In a servo's gear train this wheel must turn above a fixed hood that stands on its own axis. z is measured from the floor of the well, 0.4 mm deep, that is sunk into the deck under the gears.
- Hood: 6 mm across to z 3.8, then a 3.8 mm post to z 5.4.
- Driving pinion: 11 teeth, module 0.3, 20°, shift +0.4, z 1.4 to 3.9, axis 9 mm away. Ratio 48:11.
- Driven pinion, steel, on our axis: stands on the post and turns on a pin of its own. Its lower end, z 5.4 to 8.0, has ten teeth (module 0.4, 25°, shift +0.2) cut down to 4.4 mm across; above that it steps out.
- Neighbours to clear, on the driving pinion's axis: a wheel below, top at z 1.4; a 7.2 mm pinion from z 3.9; a 14.6 mm wheel from z 8.9.

Torque at stall is 84 mN m, with 12 N at the teeth; speed up to 660 rpm. 30,000 a year.

The hood rules out a flat wheel, so this one is a bell: a toothed disc at the bottom and a hub above the post.

The disc has 48 teeth, 15.08 mm across and 1.9 mm thick, and clears the gears below and above by 0.3 mm. The hollow starts at 6.8 mm, about 0.4 mm clear of the hood all round, with a 1 mm wall. It ends 0.15 mm above the post, so only the steel pinion bears there.

PBT-GF30 is moulded in one shot; machining this shape would take several holdings. The hub is 7.6 mm across, with a splined hole for the pinion's end, so the teeth drive by their form. The fit is only 0.02 mm tight on the tips and 0.01 on the flanks, because more would split the hub along its weld lines.

Three gates on top of the hub sit in 0.12 mm recesses.

The model, in CadQuery:

```python
"""Gear 2 wheel. A bell over the deck's hood. The pinion passes right through its hub, and is the gear's bearing and thrust face.

It is drawn from the underside of its toothed disc, which is at z 1.7 in the brief; well_z is the brief's z 0."""

import math
import cadquery as cq


class Stage:
    def __init__(self, module, pinion, wheel, angle, centres, shift, addendum, pinion_thinning, wheel_thinning):
        self.module, self.pinion, self.wheel = module, pinion, wheel
        self.angle, self.centres = angle, centres
        self.shift, self.addendum = shift, addendum
        self.pinion_thinning, self.wheel_thinning = pinion_thinning, wheel_thinning


deck_z = 23.6
inside_r = 0.4
well_depth = 0.4
well_z = deck_z - well_depth
lead_in = 0.3
stage_2 = Stage(0.3, 11, 48, 20, 9, 0.4, 1, 0, 0.1)  # 12 N, brass on glass-filled PBT
stage_3 = Stage(0.4, 10, 35, 25, 9, 0.2, 1, 0, 0.1)  # 39 N, steel on steel
end_play, face_gap = 0.15, 0.3  # each shaft's float, and the room between gears that pass each other
gear_1_face = 1.1
gear_2_face = 1.9
gear_1_z = well_z + face_gap
gear_2_z = gear_1_z + gear_1_face + face_gap
hood_boss_z = 28.6
bell_d, bell_room_d, bell_h, bell_hub_d = 8.8, 6.8, 5.2, 7.6
spigot_d = 4.4
gear_2_stub_l = 2.6
gear_2_tip_press, gear_2_flank_press = 0.02, 0.01  # on its stub teeth; more would split the glass-filled hub along its weld lines
gear_2_h = hood_boss_z + gear_2_stub_l - gear_2_z
gear_2_gate_r = 3.0
gate_recess = 0.12  # the gates tear off below the face


def tan(degrees):
    return math.tan(math.radians(degrees))


def polar(r, degrees):
    return (r * math.cos(math.radians(degrees)), r * math.sin(math.radians(degrees)))


def level(z):
    return cq.Workplane("XY", origin=(0, 0, z))


def turned(profile, rounds=()):
    """A body of revolution about an upright axis, from its (radius, z) outline; rounds numbers the corners that are filleted."""
    section = cq.Sketch().polygon([*profile, profile[0]])
    for k in rounds:
        section = section.reset().vertices(cq.NearestToPointSelector((*profile[k], 0))).fillet(inside_r)
    return cq.Workplane("XZ").placeSketch(section.reset()).revolve(360, (0, 0, 0), (0, 1, 0))


def gear_outline(module, teeth, shift, pressure_angle, thinning, addendum=1.0, dedendum=1.25, phase=0.0):
    """Involute teeth with fully rounded roots, the first of them at the angle phase."""
    pitch_r = module * teeth / 2
    base_r = pitch_r * math.cos(math.radians(pressure_angle))
    tip_r, root_r = pitch_r + module * (addendum + shift), pitch_r - module * (dedendum - shift)

    def involute(r):
        a = math.acos(min(base_r / r, 1))
        return math.degrees(math.tan(a) - a)

    def half_tooth(r):
        return math.degrees((math.pi / 2 + 2 * shift * tan(pressure_angle) - thinning) / teeth) + involute(pitch_r) - involute(r)

    # The flanks start where one arc through the root touches both
    start_r = max(base_r, root_r)
    for _ in range(8):
        half_gap = math.radians(180 / teeth - half_tooth(start_r))
        slope = half_gap + math.acos(base_r / start_r)
        start_r = max(base_r, (root_r + start_r * math.sin(half_gap) * (1 - math.sin(slope)) / math.cos(slope)) / math.cos(half_gap))
    spans = [(0, 0.15, 0.4), (0.4, 0.7, 1)] if teeth < 20 else [(0, 0.5, 1)]    # a pinion's flank takes two arcs
    radii = [[start_r + (tip_r - start_r) * f for f in span] for span in spans]
    step = 360 / teeth
    outline = cq.Workplane("XY").moveTo(*polar(start_r, phase - half_tooth(start_r)))
    for k in range(teeth):
        a = phase + k * step
        for _, middle, end in radii:
            outline = outline.threePointArc(polar(middle, a - half_tooth(middle)), polar(end, a - half_tooth(end)))
        outline = outline.threePointArc(polar(tip_r, a), polar(tip_r, a + half_tooth(tip_r)))
        for end, middle, _ in reversed(radii):
            outline = outline.threePointArc(polar(middle, a + half_tooth(middle)), polar(end, a + half_tooth(end)))
        outline = outline.threePointArc(polar(root_r, a + step / 2), polar(start_r, a + step - half_tooth(start_r)))
    return outline.close()


def wheel_shift(stage):
    """The wheel's profile shift, which brings the pair to its centre distance."""
    teeth, angle = stage.pinion + stage.wheel, math.radians(stage.angle)
    working = math.acos(stage.module * teeth / 2 * math.cos(angle) / stage.centres)
    return (math.tan(working) - working - math.tan(angle) + angle) * teeth / (2 * math.tan(angle)) - stage.shift


def pinion_of(stage, thinning=0.0, phase=0.0):
    return gear_outline(stage.module, stage.pinion, stage.shift, stage.angle, stage.pinion_thinning + thinning, addendum=stage.addendum, phase=phase)


def wheel_of(stage):
    return gear_outline(stage.module, stage.wheel, wheel_shift(stage), stage.angle, stage.wheel_thinning, dedendum=stage.addendum + 0.25)


def half_pitch(stage):
    return 180 / stage.pinion


def stub_socket(stage, stub_d, mouth_z, floor_z, tip_press, flank_press):
    """The splined hole in a moulded wheel that grips the stub teeth of the next stage's pinion."""
    root_r = stage.module * (stage.pinion / 2 + stage.shift - 1.25)
    depth = mouth_z - floor_z
    return (
        pinion_of(stage, flank_press / stage.module, half_pitch(stage))
        .extrude(depth)
        .intersect(level(0).circle((stub_d - tip_press) / 2).extrude(depth))
        .union(level(0).circle(root_r + 0.12).extrude(depth))
        .translate((0, 0, floor_z))
        .union(cq.Workplane(obj=cq.Solid.makeCone(root_r, stub_d / 2 + 0.05, lead_in, cq.Vector(0, 0, mouth_z - lead_in))))
    )


def gate_recesses(r, z, d):
    return level(z).polarArray(r, 0, 360, 3).circle(d / 2).extrude(gate_recess, both=True)


room_h, lean = hood_boss_z + end_play - gear_2_z, bell_h * tan(1)
bell = turned([(0, 0), (bell_d / 2, 0), (bell_d / 2 - lean, bell_h), (bell_hub_d / 2 + 0.03, bell_h + 0.5), (bell_hub_d / 2, gear_2_h), (0, gear_2_h)], rounds=(2, 3))
bell_room = turned([(0, 0), (bell_room_d / 2, 0), (bell_room_d / 2 - lean, room_h), (0, room_h)], rounds=(2,))

result = (
    wheel_of(stage_2)
    .extrude(gear_2_face)
    .union(bell)
    .cut(bell_room)
    .cut(stub_socket(stage_3, spigot_d, gear_2_h, room_h, gear_2_tip_press, gear_2_flank_press))
    .cut(gate_recesses(gear_2_gate_r, gear_2_h, 1.1))
)
```
